Under each of a loader bucket's two latch flanges goes a prop, 3,000 a year, that takes up to 19.5 kN when the coupler's foot presses on the flange at breakout. With x forward and z up from where the back wall's outer plane, at 72°, meets the ground, the flange's underside offers a bearing point at (-30, 85), and the bucket's heel offers a face sloping at 40° from (21, 64) down to (82, 13). A wedge pin comes down parallel to the wall, 10 to 38 mm behind its plane, through a slot 128 mm wide; it and falling dirt need a free way through, and the prop must stay at least 10 mm off the ground.

A straight strut between the two faces would cross the pin's path, so the prop is a plate with a hole in it. It is 8 mm S355 of the cold-forming grade, laser cut and bent once, with a 12 mm inside radius.

The long leg rises at 41° to the flange. The short foot lies flat, 13 mm above the ground, and meets the heel's slope. Both ends are cut square, and against the sloping faces they leave grooves for the welds.

The opening is 128 mm wide like the slot and 40 mm long, with 18 mm corners. At 168 mm overall width, a 20 mm strip is left on each side, and a 14 mm web joins them under the flange. Those strips and the foot's weld are highly stressed, so they need a load test.

CAD program (CadQuery, mm):

```python
"""Latch support. Props the tip of a latch flange from the heel's slope, clear of the ground; both square ends leave a groove for the weld.

The origin is midway across, at the sharp corner where the two upper faces meet: 43 mm forward of the brief's datum and 21 mm above the ground."""

from math import cos, radians, sin, tan
import cadquery as cq

HEEL_Z = 64  # the heel brace leaves the line of the back wall here
HEEL_ANGLE = 40  # and slopes down to its flat sole
BACK_ANGLE = 72
EDGE_T = 13
LATCH_S = 109
LATCH_BEND = 60
SLOT_W = 128
PLATE = 10
LATCH_L = 71
PROP_T, PROP_BEND_R = 8, 12  # latch support, and its inside radius
PROP_W, PROP_ANGLE, PROP_IN = 168, 41, 13  # its width and slope, and how far it sits inside the latch tip
PROP_WEB, PROP_OPENING, PROP_R = 14, 40, 18  # the way through for pin and dirt
BACK = cq.Location((0, 0, 0), (0, 1, 0), -BACK_ANGLE)  # x up the back wall, z rearward from its outer face


def way(angle):
    return cq.Vector(cos(radians(angle)), sin(radians(angle)))


def on_back(z, out=0):
    """Side view: the point at height z that lies so far behind the back wall."""
    return cq.Vector(z / tan(radians(BACK_ANGLE)) - out / sin(radians(BACK_ANGLE)), z)


SOLE_X = on_back(HEEL_Z).x + (HEEL_Z - EDGE_T) / tan(radians(HEEL_ANGLE))
LATCH = cq.Location((LATCH_S, 0, PLATE), (0, 1, 0), LATCH_BEND)  # on the latch face, which runs along -x
PROP_TIP = cq.Vector((BACK * LATCH * cq.Location((PROP_IN - LATCH_L, 0, -PLATE))).toTuple()[0])
PROP_L = (PROP_TIP.z - EDGE_T - PROP_T) / way(PROP_ANGLE).y
PROP_X = PROP_TIP.x + PROP_L * way(PROP_ANGLE).x
PROP_FOOT = SOLE_X - PROP_T / tan(radians(HEEL_ANGLE)) - PROP_X

top = way(180 - PROP_ANGLE) * PROP_L
under = top + way(270 - PROP_ANGLE) * PROP_T
heel = -PROP_T * tan(radians(PROP_ANGLE / 2))  # where the two lower faces meet

support = (
    cq.Workplane("XZ")
    .polyline([
        (top.x, top.y),
        (0, 0),
        (PROP_FOOT, 0),
        (PROP_FOOT, -PROP_T),
        (heel, -PROP_T),
        (under.x, under.y),
    ])
    .close()
    .extrude(PROP_W / 2, both=True)
)
support = support.edges("|Y").edges(cq.selectors.NearestToPointSelector((0, 0, 0))).fillet(PROP_BEND_R)
support = (
    support.edges("|Y")
    .edges(cq.selectors.NearestToPointSelector((heel, 0, -PROP_T)))
    .fillet(PROP_BEND_R + PROP_T)
)

slope = cq.Plane(
    origin=(0, 0, 0),
    xDir=(cos(radians(PROP_ANGLE)), 0, -sin(radians(PROP_ANGLE))),
    normal=(sin(radians(PROP_ANGLE)), 0, cos(radians(PROP_ANGLE))),
)
opening = (
    cq.Workplane(slope)
    .center(PROP_WEB + PROP_OPENING / 2 - PROP_L, 0)
    .placeSketch(cq.Sketch().rect(PROP_OPENING, SLOT_W).vertices().fillet(PROP_R))
    .extrude(-PROP_T)
)

result = support.cut(opening)
```
